- What it does: joins the ends of three low-voltage coils to form the neutral point of a 100 kVA transformer.
- Datum: the hole in the middle coil's riser, on the riser's front face.
- Three upright copper risers, 20 mm wide and 3 mm thick, stand at −262, 0 and +262 mm. Each has a 9 mm hole, 10 mm below its top.
- A 95 mm² copper lead rises from the part at −241 mm and is brazed to it.
- Current: up to 144 A, over nearly the whole length if only the far phase is loaded.
- Room: live phase risers pass 16 mm behind the front faces' plane. The tank wall is 30 mm in front of it.
- Surroundings: still mineral oil, up to 100 °C.
- The coils are set on their limbs one at a time, before this part joins them.
- Quantity: 300 a year.

Three risers in one plane call for nothing more than a straight flat bar, sawn to length and drilled. It is copper because the neutral lead is brazed to it and the risers are copper too.

**Section.** 20 × 3 mm matches the risers. At 144 A that is 144 / 60 = 2.4 A/mm². Beside a bolt hole 33 mm² remain, or 4.4 A/mm², but only over a few millimetres and where the riser lies against the bar and shares the current.

**Length.** 544 mm, which ends flush with the outer edges of the outer risers. Each lap is then a full 20 mm square.

**Joints.** Three 9 mm holes at 262 mm pitch take M8 bolts. They go in once all three coils stand on their limbs, and the holes leave 0.5 mm all round for the coils' spacing.

**Position.** The bar lies on the front of the risers. That keeps the full 16 mm of oil between it and the live phase risers behind; on the back it would lose the thickness of both pieces.

CAD program (CadQuery, mm):

```python
"""Star bar."""

import cadquery as cq

CLEAR = {4: 4.5, 5: 5.5, 6: 6.6, 8: 9, 10: 11, 12: 13.5, 16: 18}
LIMB_PITCH = 262
LIMB_X = (-LIMB_PITCH, 0, LIMB_PITCH)
RISER_W = 20
RISER_T = 3

# The XZ workplane faces -y, so the bar runs from y = 0 to y = -RISER_T.
result = (
    cq.Workplane("XZ")
    .rect(2 * LIMB_PITCH + RISER_W, RISER_W)
    .extrude(RISER_T)
    .pushPoints([(x, 0) for x in LIMB_X])
    .circle(CLEAR[8] / 2)
    .cutThruAll()
)
```
